- Carries the fingertip of a robot gripper on two pivots. Datum: inner pivot D, x outward, y toward the tip.
- D: a 5 mm pin in two bushes, 7 mm outside with 11 mm flanges, in a fork 16.2 mm wide.
- Outer pivot C: the same pin, bushes and fork width, at (17.9, −6.5).
- Fingertip: seats at y 6.2, from x −5.7 to 11.8. An M5 screw at x 6.6 reaches down to y −0.6; two 2 mm dowels stand at x 9.5, 4.8 mm either side of the middle.
- Curled 47.8° about C, its underside comes to rest on a ramp in the outer fork.
- Closed, D stands 7.8 mm from the other finger's mirror plane.
- Load: 125 N outward, 60 mm above D; rarely 400 N.
- Indoors; 1,600 a year.

With 1 mm flanges and 0.1 mm play a side, the forks leave a body 14 mm wide. I mill it from 6061-T6 and anodise it black.

The outline is two eyes under a flat seat. The eye at D has a 5.7 mm radius, so it stays 2.1 mm short of the mirror plane when closed, and the eye at C has 6 mm. The straight underside between them is what lies on the ramp when the finger curls.

At 400 N the fingertip tries to tip about the outer edge of its seat, 5.2 mm from the screw: 400 × 53.8 / 5.2 = 4.1 kN. The M5 thread therefore gets its full 6.8 mm of engagement. The price is a wall of only 0.6 mm between that thread and the bore at D, which is the place to watch.

The dowels press into 1.98 mm holes and stay here when a tip is changed. A shallow channel, 7 mm wide and 0.7 mm deep, runs round the outer eye.

CAD program (FreeCAD, mm):

```python
"""Phalanx."""

import math
import FreeCAD as App
import Part
from FreeCAD import Vector

PIVOT_A = Vector(30.6, 57.9, 0)  # a pivot in the gripper's housing, as (x, height) in the gripper
PIVOT_E = Vector(12.7, 64.4, 0)  # another; A lies from it as C does from D
LEAD_IN = 0.3
SEAT = 0.02  # interference of the dowels
BUSH_OD = 7
LINK_R = 6
PHALANX_W, PHALANX_IN, PHALANX_OUT, SEAT_Y, PHALANX_COVE = 14, 5.7, 11.8, 6.2, (5.6, 5)
LUG = PIVOT_A - PIVOT_E
CHANNEL_W, CHANNEL_DEPTH, CHANNEL_R, CHANNEL_ENDS = 7, 0.7, 5.1, [(8, -13.9), (18.6, 4.3)]
TIP_SCREW_X = 6.6
TIP_DOWEL, TIP_DOWEL_AT = (2, 6), (9.5, 4.8)


def belt(wheels):
    """A face whose edge runs anticlockwise on tangents round circles (x, y, r); r < 0 is a hollow, 0 a sharp corner."""
    def rim(x, y, r, way):
        return Vector(x + r * math.sin(way), y - r * math.cos(way), 0)

    runs, edges = [], []
    for (x0, y0, r0), (x1, y1, r1) in zip(wheels, wheels[1:] + wheels[:1]):
        way = math.atan2(y1 - y0, x1 - x0) - math.asin((r1 - r0) / math.hypot(x1 - x0, y1 - y0))
        runs.append((rim(x0, y0, r0, way), rim(x1, y1, r1, way), way, (x1, y1, r1)))
    for (start, end, way, (x, y, r)), (onward, _, next_way, _) in zip(runs, runs[1:] + runs[:1]):
        edges.append(Part.makeLine(start, end))
        if r:
            turn = (next_way - way) % (2 * math.pi)  # to the left round a wheel
            if r < 0:
                turn -= 2 * math.pi  # to the right round a hollow
            edges.append(Part.Arc(end, rim(x, y, r, way + turn / 2), onward).toShape())
    return Part.Face(Part.Wire(edges))


def wheel(at, r):
    return (at.x, at.y, r)


def plate(face, width):
    """A face in XY made into a plate, half its width to each side."""
    return face.translated(Vector(0, 0, -width / 2)).extrude(Vector(0, 0, width))


def dowel_hole(d, depth, at, out):
    """A blind reamed hole, drilled a little deeper; out points out of its mouth."""
    return [
        Part.makeCylinder(d / 2, depth, at, -out),
        Part.makeCylinder(d / 2 - 0.1, depth + 0.6, at, -out),
    ]


def lead_in(d, at, out):
    """A chamfer in the mouth of a hole."""
    return Part.makeCone(d / 2 + LEAD_IN, d / 2, LEAD_IN, at, -out)


def pivot_hole(x, y, d, half):
    """A reamed hole through a plate or fork, led in from both sides."""
    hole = [Part.makeCylinder(d / 2, 2 * half, Vector(x, y, -half))]
    for s in (1, -1):
        hole.append(lead_in(d, Vector(x, y, s * half), Vector(0, 0, s)))
    return hole


def phalanx_outline():
    y, r = PHALANX_COVE
    return belt([(-PHALANX_IN, SEAT_Y, 0), (0, 0, PHALANX_IN), wheel(LUG, LINK_R), (PHALANX_OUT + r, y, -r), (PHALANX_OUT, SEAT_Y, 0)])


def channel_floor():
    """What stays of the phalanx in the shallow channel round its outer eye."""
    (x0, y0), (x1, y1) = CHANNEL_ENDS
    return belt([(-15, 15, 0), (-15, -20, 0), (x0 - CHANNEL_R, -20, 0), (x0, y0, -CHANNEL_R), wheel(LUG, LINK_R - CHANNEL_DEPTH), (x1, y1, -CHANNEL_R), (x1 - CHANNEL_R, 15, 0)])


TIP_DOWELS = [Vector(TIP_DOWEL_AT[0], SEAT_Y, s * TIP_DOWEL_AT[1]) for s in (1, -1)]
TIP_DOWEL_DEPTH = TIP_DOWEL[1] / 2 + 0.1
UP = Vector(0, 1, 0)  # out of the seat

phalanx = plate(phalanx_outline(), PHALANX_W)
channel = plate(phalanx_outline(), CHANNEL_W).cut(plate(channel_floor(), CHANNEL_W))
phalanx = phalanx.cut(channel)

holes = pivot_hole(0, 0, BUSH_OD, PHALANX_W / 2)
holes += pivot_hole(LUG.x, LUG.y, BUSH_OD, PHALANX_W / 2)
holes.append(Part.makeCylinder(5 / 2, 30, Vector(TIP_SCREW_X, SEAT_Y, 0), -UP))
for at in TIP_DOWELS:
    holes += dowel_hole(TIP_DOWEL[0] - SEAT, TIP_DOWEL_DEPTH, at, UP)
    holes.append(lead_in(TIP_DOWEL[0] - SEAT, at, UP))
for hole in holes:
    phalanx = phalanx.cut(hole)

result = phalanx.removeSplitter()
Part.show(result)
```
